This is the rear half of a toy's drive case; the front half meets it at y = 0, the plane of all shafts, and one central 1.7 × 6 mm screw enters from behind. Measured from the middle, the right stub axle lies on z = 0: 2 mm thick from x = 6 to 9.8, then a 6 mm gear, a 3.8 mm collar ending at 13.2, and 3 mm outward. Its gearmotor, 6 mm across, lies at z = 5.2 from x = −8 to 8.4, with a 2.6 × 1.6 × 1 mm block on its rear end, a 6 mm pinion and a 2 mm journal from 13.2 to 14.5. The left set is the same turned half round y. The axles turn at 1,100 rpm; a landing puts 285 N across each at x = 24.3, and the wheel's boss starts at 20.5. A wall stands at y = −4.2 from x = −8 to 7, and the shells at z = ±8.5. A frame on the shell comes in round the right pinion to z = 7.4 at y = 0, sloping to 7.2 at y = −3.6; the left pinion's frame is the same turned half round y. The shells' cheeks, from x = 15.6 to 17.1 on each side, have a 5.2 mm hole round each axle, through which the case may reach. The maker needs 100,000 a year.

Since all the shafts lie in the parting plane, they can simply be laid in this half. Acetal slides well on steel, so the greased axles run in its own bores, 2.12 and 3.12 mm, without bushes. It is moulded, and the recesses for shafts, gears and motors all open toward the front half.

The saddles hold the motors with 0.12 mm of play, and a notch takes each motor's end block to stop it from turning. The case is cut off at z = ±7.3 at the parting plane and slopes in by 3° toward the rear, 0.1 mm clear of the frames, so the motors and pinions stand out through it and fit under the shells. The outer bearing continues as a 5 mm neck to x = 19.9, which shortens the axle's overhang to 4.4 mm. Its wall is only 0.94 mm, so it will flex in a hard landing.

Two 1.5 mm pegs at x = ±3 align the front half, and the screw between them clamps it.

The part in FreeCAD (millimetres):

```python
"""Drive carrier."""

import math
import FreeCAD as App
import Part
from FreeCAD import Vector

TRACK = 48.6
HUB_BOSS_END = -3.8
DRAFT = 2
CORE_DRAFT = 1
SHUT_OFF = 3
WELL_D = 3.6
CASE_SEAT = -2
CLEAR_D = 2.1
MODULE = 0.4
TEETH = 13
CENTRES = MODULE * TEETH
MOTOR_D, MOTOR_CAN, MOTOR_BOX, MOTOR_FACE = 6, 9.3, 7.1, 8.4
MOTOR_KEY = (2.6, 1.6, 1)  # the lead block on the end cap keeps the motor from turning
MOTOR_REAR = MOTOR_FACE - MOTOR_BOX - MOTOR_CAN
SHAFT_D = 2
AXLE_D = 3
AXLE_TAIL_D = 2
AXLE_INNER = 6
AXLE_COLLAR_X = 12.6
JOURNAL_D = 2
RUN_PLAY, END_PLAY = 0.12, 0.15
CASE_WALL, CASE_HIGH, SPINE_R = 1, 7.3, 3
POCKET_R, POCKET_FROM, POCKET_TO = 3.3, 9.6, 13.4
THRUST_R, THRUST_X = 3.3, 15.2
NECK_D = 5
NECK_X = TRACK / 2 + HUB_BOSS_END - 0.6
PEG_X = 3
PEG_D = 1.5
PEG_LONG = 2.2
CRADLE_R = MOTOR_D / 2 + CASE_WALL
CASE_SCREW = App.Placement(Vector(0, CASE_SEAT, 0), App.Rotation(Vector(1, 0, 0), 90))  # under its head, which faces the rear (-y)


def slope(degrees):
    return math.tan(math.radians(degrees))


def pin(x, y, z, d, long, draft=CORE_DRAFT):
    """A drafted pin, d across at its tip at z; its root lies long above it (below, if negative)."""
    return Part.makeCone(d / 2, d / 2 + abs(long) * slope(draft), abs(long),
                         Vector(x, y, z), Vector(0, 0, 1 if long > 0 else -1))


def drum(x0, x1, r, z=0):
    """A cylinder along x at height z, with ends coned for draft."""
    lean = r * slope(DRAFT)
    profile = Part.makePolygon([
        Vector(x0, 0, z), Vector(x1, 0, z), Vector(x1 - lean, 0, z + r), Vector(x0 + lean, 0, z + r), Vector(x0, 0, z),
    ])
    return Part.Face(profile).revolve(Vector(0, 0, z), Vector(1, 0, 0), 360)


def both_drives(shapes):
    """The left drive is the right one turned half round about y."""
    return [*shapes, *(shape.rotated(Vector(0, 0, 0), Vector(0, 1, 0), 180) for shape in shapes)]


def case_bounds(side):
    """The drafted block to which half of the drive case is cut, so that it fits between the shells."""
    deep = 2 * CRADLE_R
    wires = []
    for y, lean in ((0, 0), (side * deep, deep * slope(SHUT_OFF))):
        x, z = NECK_X + 1 - lean, CASE_HIGH - lean
        wires.append(Part.makePolygon([
            Vector(-x, y, -z), Vector(x, y, -z), Vector(x, y, z), Vector(-x, y, z), Vector(-x, y, -z),
        ]))
    return Part.makeLoft(wires, True, True)


def case_form(side):
    """The outside of half of the drive case, solid. The case parts on y = 0, through all four shafts."""
    case_r, case_from, case_to = POCKET_R + CASE_WALL - 0.1, POCKET_FROM - CASE_WALL, POCKET_TO + CASE_WALL
    drums = both_drives([
        drum(MOTOR_REAR - MOTOR_KEY[2] - 0.1, POCKET_FROM, CRADLE_R, CENTRES),
        drum(case_from, case_to, case_r, CENTRES),
        drum(case_from, case_to, case_r),
        drum(POCKET_TO, THRUST_X, THRUST_R),
        drum(POCKET_TO, NECK_X, NECK_D / 2),  # outer bearing; it reaches into the hub and keeps hair off the axle
    ])
    spine = drum(-POCKET_FROM, POCKET_FROM, SPINE_R)
    form = spine.multiFuse(drums).removeSplitter()
    return form.common(case_bounds(side)).removeSplitter()


def case_half(side):
    key_wide, key_high, key_long = MOTOR_KEY
    half = case_form(side).cut(both_drives([
        drum(MOTOR_REAR - END_PLAY, MOTOR_FACE + END_PLAY, (MOTOR_D + RUN_PLAY) / 2, CENTRES),
        drum(0, POCKET_TO - 1, SHAFT_D / 2 + 0.3, CENTRES),
        drum(POCKET_FROM, POCKET_TO, POCKET_R, CENTRES),
        drum(POCKET_FROM, THRUST_X, (JOURNAL_D + RUN_PLAY) / 2, CENTRES),
        drum(POCKET_FROM, POCKET_TO, POCKET_R),
        drum(AXLE_INNER - END_PLAY, POCKET_TO, (AXLE_TAIL_D + RUN_PLAY) / 2),
        drum(AXLE_COLLAR_X, NECK_X + 1, (AXLE_D + RUN_PLAY) / 2),
    ]))
    long, wide, high = 3 * key_long, key_wide + END_PLAY, key_high + END_PLAY
    key = Part.makeBox(long, wide, high, Vector(MOTOR_REAR - long / 2, -wide / 2, CENTRES - high / 2))
    return half.cut(both_drives([key])).removeSplitter()


pegs = [Part.makeCylinder(PEG_D / 2, PEG_LONG, Vector(x, 0, 0), Vector(0, 1, 0)) for x in (-PEG_X, PEG_X)]
carrier = case_half(-1).multiFuse(pegs).removeSplitter()
peg_rims = [e for e in carrier.Edges if e.CenterOfMass.y > PEG_LONG - 0.01]
carrier = carrier.makeChamfer(0.3, peg_rims)
for screw_pin in (pin(0, 0, 0, WELL_D, SPINE_R), pin(0, 0, CASE_SEAT, CLEAR_D, SPINE_R)):
    carrier = carrier.cut(screw_pin.transformed(CASE_SCREW.toMatrix()))

result = carrier.removeSplitter()
Part.show(result)
```
